On each side of a quadcopter, one piece ties the front arm to the rear arm and carries that side's landing arch. Its centre is the datum: x points outward, y along the aircraft.

- It lies under both arms. M3 screws come down through them at (8.3, ±96.3) and (15.1, ±102.2) mm, and must tighten from above with one tool.
- The arch bears on its underside at y = ±41 mm, x = 0. Each seat is 10 mm wide and 12 mm long, held by an M3 screw from above.
- Worst landing: 173 N upward on one foot of the arch, at y = 110 mm. No permanent bend is allowed.
- It works outdoors, and mass counts.
- 400 are needed a year.

Bending beside the arch decides this piece. The 173 N foot load lies outside the arm joint, so that joint holds down 173 x 206 / 193 = 185 N. At the arch screw the lever is 55 mm.

I use flat aluminium 7075-T6, laser-cut, 11 mm wide and 4 mm thick. The 3.2 mm screw hole leaves 7.8 mm, a modulus of 20.8 mm³. That means 489 MPa with free ends and an estimated 310 MPa with ends held by the arms. Yield is near 460 MPa, so a drop test must decide. At 3 mm even held ends would reach 550 MPa.

Toward the arms the strip must flare outward to reach the screws. A triangular window takes weight from each flare. The four arm holes are 4.2 mm, for hardened clinch nuts pressed in from below, so nobody has to hold a nut. The blank is symmetrical end for end. It is deburred and anodised against weather.

The part in CadQuery (millimetres):

```python
"""Side brace."""

import math
import cadquery as cq

ARM_ANGLE = 41
SIDES = (1, -1)
M3_CLEAR = 3.2
PRESS_NUT_HOLE = 4.2  # for M3 self-clinching nuts
LUG_BOLTS_R = (160, 169)
LUG_V = 11.5
ARCH_X, ARCH_BOLT_Y = 120, 41
BRACE_W = 11
SIDE_BRACE_T = 4  # carries the landing arch: yields at about 163 N on one foot with free ends, 257 N with held ends


def polar(r, degrees):
    return r * math.cos(math.radians(degrees)), r * math.sin(math.radians(degrees))


def on_arm(r, v=0):
    """Plan position r along an arm and v across it; +v is toward nose or tail."""
    c, s = polar(1, ARM_ANGLE)
    return r * c - v * s, r * s + v * c


def plate(corners):
    """A plate through (x, y, corner radius)."""
    body = cq.Workplane("XY").polyline([c[:2] for c in corners]).close().extrude(SIDE_BRACE_T)
    for x, y, radius in corners:
        if radius:
            corner = cq.selectors.NearestToPointSelector((x, y, SIDE_BRACE_T / 2))
            body = body.edges(corner).fillet(radius)
    return body


SIDE_BRACE_NUTS = [(on_arm(r, -LUG_V)[0] - ARCH_X, end * on_arm(r, -LUG_V)[1]) for end in SIDES for r in LUG_BOLTS_R]


def make_side_brace():
    def local(r, v, radius):
        return on_arm(r, v)[0] - ARCH_X, on_arm(r, v)[1], radius

    end = [(BRACE_W / 2, 51, 30), local(174.5, -16.5, 5), local(174.5, -3, 3), local(149, -3, 3), (-BRACE_W / 2, 51, 0)]
    brace = plate(end + [(x, -y, radius) for x, y, radius in reversed(end)])
    for way in SIDES:
        brace = brace.cut(plate([(0.5, way * 54, 1.2), (12.5, way * 90, 1.5), (-1.2, way * 90, 1.5)]))
    nut_holes = cq.Workplane("XY").pushPoints(SIDE_BRACE_NUTS).circle(PRESS_NUT_HOLE / 2).extrude(SIDE_BRACE_T)
    arch_holes = (
        cq.Workplane("XY")
        .pushPoints([(0, ARCH_BOLT_Y), (0, -ARCH_BOLT_Y)])
        .circle(M3_CLEAR / 2)
        .extrude(SIDE_BRACE_T)
    )
    return brace.cut(nut_holes).cut(arch_holes)


result = make_side_brace()
```
